Two endless tracks carry a 2.5 kg indoor robot, and this is their repeating piece, 272,000 a year, hinged to the next by a 1.5 mm steel pin 35 mm long whose last 3 mm are knurled to 1.85 mm. From the track's middle, y = 0: the wheels are pairs of discs with inner faces at y = ±9 and rims of 16 mm radius or more, with 5 mm between rim and floor; the sprocket has 20 teeth at 8.2 mm pitch, in two rings from 17.8 to 20.3 mm either side, with round seats of 2.15 mm radius; the hull's wall stands 30 mm to one side. A stalled motor pulls with 30 N, which one tooth may pass on alone, and a repairer must be able to open the track at any pin with a punch.

This number pays for a mould, and acetal slides on steel without oil. The mould parts in the plane of the pins, and two slides carry the core pins for the holes.

Five eyes interlock with the next link's four knuckles, each 4 mm wide. Their holes are 1.6 and 1.7 mm and lie 8.05 mm apart; with the pin's play of 0.05 and 0.10 the taut pitch is the sprocket's 8.20. The pin's knurl grips in an outer eye, and its shank slides.

Round lugs of 2 mm radius reach out to y = ±21 for the teeth. 30 N about 2 mm from a lug's root gives 10 MPa. Cross bars rise 3 mm above the pins, which with the knuckles' 2 mm makes the 5 mm under the rims. Two guide horns run between the discs with about 1 mm of play, drafted 4 degrees. The web stands 0.6 mm further back at the next link's middle eye, where the gate leaves its mark.

The part in build123d (millimetres):

```python
"""Track link."""

from functools import cache
from build123d import *

PITCH = 8.2
TRACK_WIDTH = 42
WEB_WIDTH = 34
KNUCKLE_R, BAR_TOP, BAR_WIDTH, WEB = 2, 3, 2, 1.4
KNUCKLE_YS, KNUCKLE_WIDTH, LINK_PLAY = (-12, -4, 4, 12), 4, 0.25
RIB_FROM, RIB_TO, RIB_THICK, RIB_TOP = (0.7, 3.4), (7.5, 1), 0.8, 1.9  # tread ribs in a V, from the eyes to each knuckle
HORN_Y, HORN_TIP, HORN_ROOT, HORN_THICK = 7.2, 6, 2.8, 1.8  # guide horns, between the wheels' discs
PIN_D = 1.5
EYE_HOLE, KNUCKLE_HOLE = 1.6, 1.7  # the shank slides through both
EYE_LEAD, KNUCKLE_LEAD = (EYE_HOLE - PIN_D) / 2, (KNUCKLE_HOLE - PIN_D) / 2  # each hole lies inward by the pin's play in it, so that a taut track has the sprocket's pitch
HORN_DRAFT = 4
GATE_RELIEF = 0.6  # the web stands back from the next link's middle eye, which bears the gate's vestige


def side_plane(y):
    """A plane across y on which a sketch's coordinates are x and z; it faces -y."""
    return Plane.XZ.offset(-y)


@cache
def link_body():
    """A track link before its pin holes: five eyes at x = 0, four knuckles at x = PITCH, and z points to the ground.
    Eyes and knuckles together carry one cross bar over each pin."""
    half, web_half, clear = TRACK_WIDTH / 2, WEB_WIDTH / 2, KNUCKLE_R + LINK_PLAY
    walls = [-web_half, *[y + k * (KNUCKLE_WIDTH / 2 + LINK_PLAY) for y in KNUCKLE_YS for k in (-1, 1)], web_half]
    lanes = [(0, clear + 1, y0, y1) for y0, y1 in zip(walls[::2], walls[1::2])] + [(PITCH, clear, y - KNUCKLE_WIDTH / 2, y + KNUCKLE_WIDTH / 2) for y in KNUCKLE_YS]
    with BuildPart() as link:
        with Locations((PITCH / 2, 0, 0)):
            Box(PITCH - 2 * clear, WEB_WIDTH, WEB)
        with Locations((PITCH - clear, 0, 0)):
            Box(2 * GATE_RELIEF, 2 * min(map(abs, KNUCKLE_YS)) - KNUCKLE_WIDTH, WEB, mode=Mode.SUBTRACT)
        for x, root, y0, y1 in lanes:
            with BuildSketch(side_plane(y1)):
                with Locations((x, 0)):
                    Circle(KNUCKLE_R)
                    Rectangle(BAR_WIDTH, BAR_TOP, align=(Align.CENTER, Align.MIN))
                corners = [(x, -KNUCKLE_R), (root, -WEB / 2), (root, WEB / 2), (x, KNUCKLE_R)]
                Polygon(*(corners if root > x else reversed(corners)), align=None)
            extrude(amount=y1 - y0)
        for side in (-1, 1):  # the lugs that the sprocket drives; the bar runs out on them
            with BuildSketch(side_plane(side * web_half)):
                Circle(KNUCKLE_R)
            extrude(amount=-side * (half - web_half))
            with BuildSketch(Plane.YZ):
                Polygon(*[(side * y, z) for y, z in ((web_half, 0), (half, 0), (half, KNUCKLE_R), (web_half, BAR_TOP))[::side]], align=None)
            extrude(amount=BAR_WIDTH / 2, both=True)
        with BuildSketch():
            for y in KNUCKLE_YS:
                for k in (-1, 1):
                    ends = [(x, y + k * aside) for x, aside in (RIB_FROM, RIB_TO)]
                    Polygon(*[(x, v - RIB_THICK / 2) for x, v in ends], *[(x, v + RIB_THICK / 2) for x, v in reversed(ends)], align=None)
        extrude(amount=RIB_TOP, taper=HORN_DRAFT)
        with BuildSketch(Plane.XY.offset(-WEB / 2)):  # guide horns
            with Locations((PITCH / 2, -HORN_Y), (PITCH / 2, HORN_Y)):
                Rectangle(HORN_ROOT, HORN_THICK)
        extrude(amount=WEB / 2 - HORN_TIP, taper=HORN_DRAFT)
    return link.part


def pin_holes():
    """Through one link's lugs and eyes, and through its knuckles."""
    with BuildSketch(mode=Mode.PRIVATE) as holes:
        with Locations((EYE_LEAD, 0)):
            Circle(EYE_HOLE / 2)
        with Locations((PITCH - KNUCKLE_LEAD, 0)):
            Circle(KNUCKLE_HOLE / 2)
    return holes.sketch


@cache
def make_track_link():
    with BuildPart() as link:
        add(link_body())
        extrude(side_plane(0) * pin_holes(), amount=TRACK_WIDTH, both=True, mode=Mode.SUBTRACT)
    return link.part


result = make_track_link()
```
